Please design the pin on which a robot's wheel rocker swings. It rocks through 10.5 degrees, many times a day, without grease.

Measure outward from the outboard face of the bracket's inner leg. That leg is 4 thick with a 6.2 hole. The outer leg spans 53 to 57 and has a 10.0 hole. Between them the rocker's two polymer bushes sit at 0.5 to 6.5 and 46.5 to 52.5; pressed in, their bores close to about 10.05.

Over a threshold the outer bush pushes with 500 N and the inner one with 150 N the other way. The pin goes in from the outside, where the tyre is still absent; later the wheel turns there, with its inner face at 66. Tightening it must not squeeze the bracket's legs together, or the rocker binds. Two per robot, 4,000 a year.

Squeezing the fork is the trap, so the pin clamps on one leg only. Its shank is 57.6 long and ends in a shoulder that a nut draws against the inner leg. The head then stands 0.6 off the outer leg, which merely supports the shank.

The shank is 9.96 across: it slides into the 10.0 hole and leaves the bushes about 0.09 of play. At the outer bush, 500 N on a lever of 5.5 mm gives 28 MPa. The weak spot is the 4.6 mm thread relief. If it alone carried the inner bush's 150 N at 3.5 mm, it would see 55 MPa on top of the nut's pull, so the nut's torque must be set: 3 N m beyond the lock nut's own drag pulls with about 2.5 kN, which is 150 MPa in the relief. With the bending that makes 205 MPa. Tightening is worse, for it also twists the relief: with about 1.6 of the 3 N m and with all of the drag, which in a new M6 lock nut may reach 3 N m. These 4.6 N m are 240 MPa of shear, and together with the pull they count as 440 MPa. The pin's steel, C45, is sure to yield only above 340 as normalised, so the bar must be bought quenched and tempered, which yields at 490 or more.

The end is M6, 13 long, enough for the 4 mm leg and a lock nut. The 16 mm head is 4 high, which leaves 4.4 to the wheel, and has two flats 13 apart, so a spanner can hold it. I turn the pin from 16 mm bar, which leaves the head at bar size, and mill the flats. A 0.3 chamfer leads the shank in.

The part in build123d (millimetres):

```python
"""Pivot pin. The head's underside is at z = 0, 57.6 outward from the face of the bracket's inner leg; the M6 end points down, which is inward."""

import math
from build123d import *

STEEL_T = 4  # the bracket's legs
PIVOT_D = 10
ARM_X = (98, 148)
ARM_GAP = 1.5
BRACKET_X = (ARM_X[0] - ARM_GAP - STEEL_T, ARM_X[1] + ARM_GAP + STEEL_T)


def path(points, close=False):
    """Edges through points (x, y) or (x, y, radius of that corner)."""
    spots, count, edges, ends = [Vector(*p[:2]) for p in points], len(points), [], []
    for k, (spot, point) in enumerate(zip(spots, points)):
        if len(point) < 3:
            ends.append((spot, None, spot))
            continue
        back, on = (spots[k - 1] - spot).normalized(), (spots[(k + 1) % count] - spot).normalized()
        half = math.acos(back.dot(on)) / 2
        a, b = (spot + way * (point[2] / math.tan(half)) for way in (back, on))
        ends.append((a, Edge.make_three_point_arc(a, spot + (back + on).normalized() * (point[2] / math.sin(half) - point[2]), b), b))
    for k, (_, arc, end) in enumerate(ends):
        edges += [arc] if arc else []
        if (close or k < count - 1) and (ends[(k + 1) % count][0] - end).length > 1e-6:
            edges.append(Edge.make_line(end, ends[(k + 1) % count][0]))
    return Wire(edges)


def outline(points, grow=0):
    """The face inside a closed path, grown or shrunk all round."""
    wire = path(points, close=True)
    face = Face(wire.offset_2d(grow, Kind.INTERSECTION) if grow else wire)
    return face if face.normal_at().Z > 0 else -face


def block(x, y, z):
    """A box between the given pairs."""
    return Pos(min(x), min(y), min(z)) * Solid.make_box(*(max(v) - min(v) for v in (x, y, z)))


def turned(profile):
    """A solid of revolution about z from its half section (radius, z)."""
    return Solid.revolve(Plane.XZ * outline(profile), 360, Axis.Z)


PIN_CLEAR = 0.6  # the nut draws the pin's shoulder onto the bracket's inner leg; the head stands so far off the outer one
PIN_D, PIN_L, PIN_THREAD, PIN_HEAD, PIN_FLATS = PIVOT_D - 0.04, BRACKET_X[1] - BRACKET_X[0] - STEEL_T + PIN_CLEAR, 13, (16, 4), 13
PIN_END, PIN_RELIEF, PIN_CENTRE, PIN_LEAD = 6, (4.6, 2), 0.9, 0.3

radius, root, relief, end = PIN_D / 2, PIN_RELIEF[0] / 2, -PIN_L - PIN_RELIEF[1], -PIN_L - PIN_THREAD
with BuildPart() as pin:
    add(turned([(0, PIN_HEAD[1]), (PIN_HEAD[0] / 2, PIN_HEAD[1]), (PIN_HEAD[0] / 2, 0), (radius, 0), (radius, PIN_LEAD - PIN_L), (radius - PIN_LEAD, -PIN_L),
                (root, -PIN_L), (root, relief), (PIN_END / 2, relief), (PIN_END / 2, end + PIN_END / 2 - root), (root, end), (PIN_CENTRE, end), (0, end + PIN_CENTRE)]))
    add([block((way * PIN_FLATS / 2, way * 10), (-10, 10), (1, 5)) for way in (-1, 1)], mode=Mode.SUBTRACT)

result = pin.part
```
